- Job: holds the outer end of a pivot pin on which a wheel rocker of a factory robot swings.
- Datum: the pin's axis, level and 20 mm in diameter. The pin is a press fit here.
- The steel floor plate that carries the lug has its top face 47.06 mm below the axis.
- The rocker's bush runs against the lug's inner face. That face must be square to the pin and 49.2 mm from the face of an opposite lug, after all joining is done.
- A side plate stands 15.4 mm outside the inner face.
- A castor swivels beside the lug, in a round opening of the floor plate with a radius of 65 mm. At the closest, the opening's centre is 77 mm from the pin's axis along the robot and 23.6 mm inward of the lug's inner face.
- Load: up to 3.6 kN vertical and 0.75 kN fore and aft on the pin, about half of it on this lug.
- Indoor, dusty.
- 2,400 a year.

The face and bore must be true after the lug is joined to the floor, and welding will pull it. So I cut the lug from 12.7 mm S355 plate by laser, weld it, then mill both faces to 9.53 mm and ream the bore in place. Milling stops 20 mm under the pin; the foot keeps its full thickness for the weld.

The head is a 20 mm radius round the bore, which leaves 10 mm of steel all round. The sides run down to a 38 mm foot. It reaches 16 mm toward the castor, to the edge of the opening, and 22 mm the other way. Half of 3.6 kN on a 20 × 9.53 mm bore presses with 9 MPa, so the plate's size follows from welding and machining, not from strength. A 0.5 mm lead-in at each end of the bore starts the pin.

CAD program (FreeCAD, mm):

```python
"""Outer lug, built lying flat: the pin's axis is z, y is up and x points toward the castor. The milled faces lie at z = 0 and T_LUG."""

import math

import FreeCAD as App
import Part
from FreeCAD import Vector

T_FLOOR = 7.94
T_LUG = 9.53
T_ARM = 12.7
LEAD_IN = 0.5
FLOOR_Z = 25
BASE_Z = FLOOR_Z + T_FLOOR
ARM_PIVOT = (-170, 80)
LUG_R, LUG_TOE, LUG_HEELS = 20, 16, (32, 22)  # the foot reaches this far toward the castor; and away from it, inner and outer lug
LUG_STOCK, LUG_BAND = (T_ARM - T_LUG) / 2, 20  # both faces are milled after welding, to this far under the pin
PIN_D = 20


def lug_outline(heel):
    base = BASE_Z - ARM_PIVOT[1]
    # the toe's edge runs toward (LUG_R, 0) and meets the round end just below it
    a = 2 * math.atan((LUG_R - LUG_TOE) / base)
    toe_top = Vector(LUG_R * math.cos(a), LUG_R * math.sin(a), 0)
    heel_top = Vector(-LUG_R, 0, 0)
    round_end = Part.Arc(toe_top, Vector(0, LUG_R, 0), heel_top).toShape()
    foot = Part.makePolygon([heel_top, Vector(-heel, base, 0), Vector(LUG_TOE, base, 0), toe_top])
    return Part.Face(Part.Wire([round_end] + foot.Edges))


def eased_bore(d, length, lead=LEAD_IN):
    """A through bore with a lead-in at each end."""
    r = d / 2
    return Part.makeCylinder(r, length).multiFuse([
        Part.makeCone(r + lead, r, lead),
        Part.makeCone(r, r + lead, lead, Vector(0, 0, length - lead)),
    ])


heel = LUG_HEELS[1]

outline = lug_outline(heel)
plate = outline.translated(Vector(0, 0, -LUG_STOCK)).extrude(Vector(0, 0, T_ARM))
for z in (-LUG_STOCK, T_LUG):
    plate = plate.cut(Part.makeBox(4 * heel, LUG_BAND + LUG_R + 1, LUG_STOCK, Vector(-2 * heel, -LUG_BAND, z)))
plate = plate.cut(eased_bore(PIN_D, T_LUG))

result = plate.removeSplitter()
Part.show(result)
```
